We need a seal between a robot's connector panel and its cast base. The panel is flat 6 mm steel, 200 × 146 mm with 6 mm corners. It covers a window of 166 × 112 mm with 10 mm corners. Panel and window share one centre, which is the datum. Six M5 screws pull the panel on, at x = −92, 0 and 92 on each of the lines y = ±65 mm. The base's face is milled and larger than the panel.

The seal keeps out dust, splashes from a wet mop and traces of gear grease. Technicians take the panel off to change batteries, so it must survive being refitted. Nothing moves in service. The connectors behind the panel allow it to stand 1 to 2 mm off the base. We build 400 robots a year, with one seal each.

Grease and splashes point to nitrile rubber. A flat ring covers the whole land between window and panel edge, 17 mm wide on every side, so it needs no groove in the casting, and it fits either way round.

The sheet is 1.5 mm thick. Squeezed to 1.2 mm, it gives up 20% of its thickness and stays within the allowed stand-off. Six 5.5 mm holes let the screws pass and hold the ring in place during refitting. Each leaves 5.25 mm of rubber to the outer edge and at least 6.25 mm to the window, so the seal runs unbroken past the screws.

Laser cutting from sheet needs no die, which suits 400 a year and lets the outline follow any change to the panel.

The model, in build123d:

```python
"""Panel gasket."""

from collections import namedtuple
from build123d import *

CLEAR = {3: 3.4, 4: 4.5, 5: 5.5, 6: 6.6, 8: 9, 10: 11, 16: 18}
Holes = namedtuple("Holes", "way at d depth kind above", defaults=("through", 0))  # kind: through, blind, flat, reamed, countersunk
Threads = namedtuple("Threads", "way at m depth drilled pitch above", defaults=(0, 0, 0))  # drilled: the hole's depth, where it breaks through or has a short run-out
BOX_BACK = 226
WINDOW_W, WINDOW_H, WINDOW_Z = 166, 112, 90
PANEL_W, PANEL_H, PANEL_T, PANEL_EDGE = 200, 146, 6, 8
GASKET_T = 1.5
PANEL_THREADS = Threads("+Y", [(i * (PANEL_W / 2 - PANEL_EDGE), BOX_BACK, WINDOW_Z + k * (PANEL_H / 2 - PANEL_EDGE)) for k in (1, -1) for i in (-k, 0, k)], 5, 10)
PANEL_HOLES = Holes("+Z", [(x, WINDOW_Z - z, PANEL_T) for x, _, z in PANEL_THREADS.at], CLEAR[5], PANEL_T)


def panel_gasket_flat():
    with BuildSketch(mode=Mode.PRIVATE) as flat:
        RectangleRounded(PANEL_W, PANEL_H, 6)
        RectangleRounded(WINDOW_W, WINDOW_H, 10, mode=Mode.SUBTRACT)
        with Locations(*[at[:2] for at in PANEL_HOLES.at]):
            Circle(PANEL_HOLES.d / 2, mode=Mode.SUBTRACT)
    return flat.face()


with BuildPart() as gasket:
    extrude(panel_gasket_flat(), GASKET_T, dir=(0, 0, 1))

result = gasket.part
```
